- Pad on the front of each fork of a driverless forklift. It softens touches against pallets and racks and shields a light sensor in the fork's tip.
- Datum: the centre of the tip's flat steel end face, 80 mm wide and 31 mm high.
- The sensor looks straight out at the centre through an 18 mm bore. Its lens sits 3 mm behind the face.
- Two M8 cap screws, with heads 13 mm across, lie in 15 mm counterbores, 26 mm to either side. They hold the tip to the fork and must come out without removing the pad.
- Touches at up to 0.3 m/s, with scraping along boards. Other sensors stop the truck.
- The pad may lengthen the fork by 15 mm at most.
- Two per truck, 400 a year.

A truck of about two tonnes at 0.3 m/s carries some 95 J, far more than a pad this size can absorb. So it isn't a crash stop: it takes light touches and keeps wood and steel off the lens.

That allows a plain flat pad, cut from 12 mm rubber strip on a steel-rule die and glued to the face. One stroke cuts the outline and all three holes.

The pad is as wide and high as the 80 x 31 mm face and no larger, so no edge hangs over to be peeled off by a board. Its corners have a 3 mm radius.

The middle hole is 18 mm, like the sensor's bore, and sets the lens 15 mm behind the front. The side holes are 15 mm, like the counterbores, so the 13 mm screw heads and their key pass straight through.

The part in FreeCAD (millimetres):

```python
"""Tip buffer. x points forward out of the fork, z up. The origin is midway through the pad's thickness and 27.5 below its centre: the brief's datum is at (-6, 0, 27.5)."""

import FreeCAD as App
import Part
from FreeCAD import Vector

SIDES = (-1, 1)  # right, left
EAST = Vector(1, 0, 0)
FORK_W = 80
FORK_T = 35
FORK_Z = 10
BUFFER_T = 12
BLADE_Z = FORK_Z + FORK_T / 2
TIP_SCREWS = [(k * 26, BLADE_Z) for k in SIDES]

TIP_BORE = 18
t = BUFFER_T
bores = [(TIP_SCREWS, 15), ([(0, BLADE_Z)], TIP_BORE)]

pad = Part.makeBox(t, FORK_W, FORK_T - 4, Vector(-t / 2, -FORK_W / 2, FORK_Z + 2))
pad = pad.makeFillet(3, [e for e in pad.Edges if e.BoundBox.XLength > t / 2])

for spots, d in bores:
    for y, z in spots:
        pad = pad.cut(Part.makeCylinder(d / 2, t + 2, Vector(-t / 2 - 1, y, z), EAST))

result = pad
Part.show(result)
```
